- Stops a pivot pin from turning and from sliding out of its support plate.
- Datum: the pin's axis, at the support plate's outer face.
- The pin is 70 in diameter and stands out 18. Level with the face it has a flat-bottomed slot 8.4 wide and 10 deep, so the slot's floor is 25 above the axis; its corners have a 0.5 radius.
- The support plate has two M10 threads, 40 to each side and 48 above the axis.
- The greased pivot tries to turn the pin with about 260 Nm.
- Removed only when the pin is drawn.
- Damp, dusty hall. 40 a year.

A flat strip in the slot does both jobs: its faces hold the pin endways and its straight edge stops it turning. It is 8 thick, which leaves 0.4 of play in the slot. The edge lies 25.5 above the axis, clear of the slot's corner radii, and reaches 9.5 into the pin.

When the pin tries to turn, it presses on the edge 24 from the middle: 260/0.024 = 10.8 kN. The nearer M10 screw takes 10.8 × 64/80 = 8.6 kN of it, about 150 MPa on the 58 mm² of thread. Mild steel S235 is enough for the strip.

It measures 120 × 40, which leaves at least 17 from each hole's centre to an edge. The holes are 11. It is laser cut, tumbled to take off the burr and zinc plated against the damp, so it still comes off years later.

The part in CadQuery (millimetres):

```python
"""Keeper plate."""

import cadquery as cq

PIN_D = 70
PIN_SLOT = 10
PIN_SLOT_R = 0.5
KEEPER = (120, 40, 8)
KEEPER_SCREWS = [(-40, 48), (40, 48)]
CLEAR = {3: 3.4, 4: 4.5, 5: 5.5, 6: 6.6, 8: 9, 10: 11, 12: 13.5, 16: 17.5, 20: 22}
ON_EDGE = (True, False, False)

keeper = (
    cq.Workplane("XY", origin=(0, PIN_D / 2 - PIN_SLOT + PIN_SLOT_R, 0))
    .box(*KEEPER, centered=ON_EDGE)
    .edges("|Z")
    .fillet(4)
    .faces(">Z")
    .workplane(origin=(0, 0, 0))
    .pushPoints(KEEPER_SCREWS)
    .hole(CLEAR[10])
)

result = keeper
```
